- Top of a drone's rotor pod. It must let air reach a brushed motor that sheds about 3 W at full thrust.
- Datum: rotor axis, z from the floor, angles from the outward direction.
- Sits on a trim ring at z 72.0, bore 25.4, flat out to about 28 mm diameter.
- A 4.7 mm bush turns through the middle; the propeller's stem starts at z 79.3.
- The bearing tube ends at z 74.4, 6.8 across there and 0.6° wider a side going down. Its top needs holding sideways.
- Two 1.7 mm screws rise at radius 10.8, ±60°, through carrier ears whose tops lie at z 49.2, and end at z 55.4. They clamp the whole pod.
- Motor: 8.5 across at radius 9, 225°, end cap at z 68.3, inside a rim 7.5 across that stands up to z 68.7; it mustn't creep upward.
- 200,000 a year.

The pod's screws come from below and end far under the roof, so the cap reaches down to them. Two posts, 3.4 mm at the foot and about 25 mm long, stand on the carrier's ears. Their 1.4 mm pilots give nearly 5 mm of full thread, and the same two screws clamp ears, ring and cap.

It is an ABS moulding with a 1.2 mm roof. The top lies at z 76.8, 2.5 mm under the propeller's stem, and the 5.6 mm hole clears the bush by 0.45 mm all round. A collar inside overlaps the bearing tube by 2.2 mm and follows its taper. A thin pin reaches inside the motor's rim, about 0.35 mm clear of it, ends 0.3 mm above the end cap and stops the motor creeping.

Six outer slots, 2 mm wide, and three inner ones of 1.6 mm lie over the motor's half of the pod. They are open to dust as well as air.

The part in CadQuery (millimetres):

```python
"""Pod cap."""

import math
import cadquery as cq


def polar(r, angle):
    return r * math.cos(math.radians(angle)), r * math.sin(math.radians(angle))


WALL = 1.2
DRAFT = 0.6
SCREW_D = 1.7
PILOT = 1.4
POD_TOP = 70.3
RING_H, CAP_TOP, CAP_R, CAP_FLAT_R = 1.7, 76.8, 14, 9.3
VENT_ANGLES, VENT_SPAN, VENT_R, VENT_W = [180 + 34 * (k - 2.5) for k in range(6)], 17, 11.2, 2
INNER_VENT_ANGLES, INNER_VENT_SPAN, INNER_VENT_R, INNER_VENT_W = (112, 180, 248), 42, 7.3, 1.6
POD_SCREWS = [polar(10.8, a) for a in (60, -60)]
LUG_TOP = 47.6
EAR_TOP = 49.2
MODULE = 0.3
PINION_TEETH = 9
GEAR_TEETH = 51
CENTRES = MODULE * (PINION_TEETH + GEAR_TEETH) / 2
MOTOR_ANGLE = 225
MOTOR_L = 20
MOTOR_FACE = 48.7
MOTOR_END = MOTOR_FACE + MOTOR_L - 0.4  # the end cap, which the leads leave
TUBE_D = 7.4
TUBE_TOP = 74.4
COLLAR_FOOT = TUBE_TOP - 2.2  # the cap's collar holds the top of the bearing tube
BUSH_D = 4.7


def lean(length, angle=DRAFT):
    return length * math.tan(math.radians(angle))


def pin(d, start, end, at=(0, 0), draft=DRAFT):
    """A round boss or core pin, d across at start and narrowing by the draft toward end."""
    length = end - start
    return cq.Solid.makeCone(d / 2, d / 2 - lean(length, draft), length, cq.Vector(*at, start), cq.Vector(0, 0, 1))


def half_section(points):
    """Radius and height of a round piece, to be revolved about z."""
    return cq.Workplane("XZ").polyline(points).close()


def vent(r, angle, span, width, start, end, draft):
    """A curved slot round the rotor shaft."""
    wires = []
    for z, w in ((start, width / 2), (end, width / 2 - lean(abs(end - start), draft))):
        a, b, cap = angle - span / 2, angle + span / 2, math.degrees(w / r)
        wires.append(
            cq.Workplane("XY", origin=(0, 0, z))
            .moveTo(*polar(r + w, a))
            .threePointArc(polar(r + w, angle), polar(r + w, b))
            .threePointArc(polar(r, b + cap), polar(r - w, b))
            .threePointArc(polar(r - w, angle), polar(r - w, a))
            .threePointArc(polar(r, a - cap), polar(r + w, a))
            .close()
            .val()
        )
    return cq.Solid.makeLoft(wires, True)


def cap_room():
    """All below the middle of the cap's wall."""
    return half_section([(0, 40), (12.55, 40), (12.55, POD_TOP + RING_H + 1.1), (CAP_FLAT_R - 0.25, CAP_TOP - WALL / 2), (0, CAP_TOP - WALL / 2)]).revolve()


def cap_vents():
    outer = [vent(VENT_R + 0.1, a, VENT_SPAN, VENT_W, CAP_TOP, POD_TOP + RING_H + 0.9, 2) for a in VENT_ANGLES]
    return outer + [vent(INNER_VENT_R - 0.3, a, INNER_VENT_SPAN, INNER_VENT_W, CAP_TOP + 0.1, CAP_TOP - 2, 2) for a in INNER_VENT_ANGLES]


def tube(z):
    """Radius of the bearing tube at height z."""
    return TUBE_D / 2 - lean(z - LUG_TOP)


foot = POD_TOP + RING_H
cap = (
    half_section([(BUSH_D / 2 + 0.45, CAP_TOP), (CAP_FLAT_R, CAP_TOP), (CAP_R, foot + 0.5), (CAP_R + 0.02, foot), (12.68, foot), (12.67, foot - 0.9), (12.4, foot - 1.2), (11.65, foot - 1.2),
                  (11.6, foot + 1.1), (CAP_FLAT_R - 0.5, CAP_TOP - WALL), (BUSH_D / 2 + 0.45, CAP_TOP - WALL)])
    .revolve()
    .faces(">Z")
    .edges(cq.selectors.RadiusNthSelector(-1))
    .fillet(1.5)
)
collar = half_section([(tube(CAP_TOP - 1), CAP_TOP - 1), (tube(COLLAR_FOOT + 0.4), COLLAR_FOOT + 0.4), (tube(COLLAR_FOOT) + 0.3, COLLAR_FOOT), (4.45, COLLAR_FOOT), (4.5, CAP_TOP - 1)]).revolve()
cap = cap.union(collar)
for slot in cap_vents():
    cap = cap.cut(slot)
for at in POD_SCREWS:  # the posts that the base screws draw down
    cap = cap.union(cap_room().intersect(pin(2 * SCREW_D, EAR_TOP, CAP_TOP, at, draft=-0.55)))
    cap = cap.cut(pin(PILOT, EAR_TOP, EAR_TOP + 9, at))
cap = cap.union(cap_room().intersect(pin(1.8, MOTOR_END + 0.3, CAP_TOP, polar(CENTRES, MOTOR_ANGLE + 16), draft=-DRAFT)))  # keeps the motor from creeping out of its seat

result = cap
```
